A quadcopter's battery is strapped up against the underside of its floor. Smooth against smooth, it would creep lengthwise in the strap during hard turns. The part between them must stop that.

Datum: centre of the part, on the floor's underside; x along the battery.
- Flat area available: x = ±53.5 mm, y = -15 to 19 mm, less everything within 85.1 mm of the points (±88.4, 76.4).
- Two M3 screw heads, 5.7 mm across, lie sunk in the floor at x = ±15.25, y = 3.25. They must stay reachable with a 2 mm hexagon key, but not touch the battery.
- The battery is 35 mm wide and 30 mm deep, with a 1.2 mm strap below it. The ground is 38 mm below the floor, and 5 mm must stay clear.
- Worst pull on the battery: 20 N.
- 25 a year, dry use.

Grip comes from the material, so this is a flat piece of rubber, glued to the floor. The height available is 38 - 30 - 1.2 - 5 = 1.8 mm; 1 mm sheet leaves a margin.

At 56 x 26 mm it covers both screw heads and stays inside the flat area all round. Its corners are rounded to 3 mm so that they do not lift easily. Over each head there is only a 2.5 mm hole: the key passes, while the rubber still covers the head's rim and keeps it off the cells.

A laser cuts outline and holes from sheet in one pass. For 25 pieces a year a die would not pay. The grip under the worst pull depends on strap tension, and is to be tested.

The part in CadQuery (millimetres):

```python
"""Battery pad. Rubber that keeps the battery from sliding in its strap. It covers the heads of two screws, which a key reaches through it. Here z = 0 is its face on the battery, and the floor's underside lies at z = 1."""

import cadquery as cq

GRIP_SIZE, GRIP_CORNER, GRIP_PAD, KEY_HOLE = (56, 26), 3, 1, 2.5  # the last passes a 2 mm key
BOARD_HOLES = 30.5
BATTERY_Y = 14
GRIP_Y = BATTERY_Y - 2
GRIP_HOLES = [(side * BOARD_HOLES / 2, BOARD_HOLES / 2 - GRIP_Y) for side in (-1, 1)]

pad = cq.Workplane("XY").rect(*GRIP_SIZE).extrude(GRIP_PAD).edges("|Z").fillet(GRIP_CORNER)
key_holes = cq.Workplane("XY").pushPoints(GRIP_HOLES).circle(KEY_HOLE / 2).extrude(GRIP_PAD)

result = pad.cut(key_holes)
```
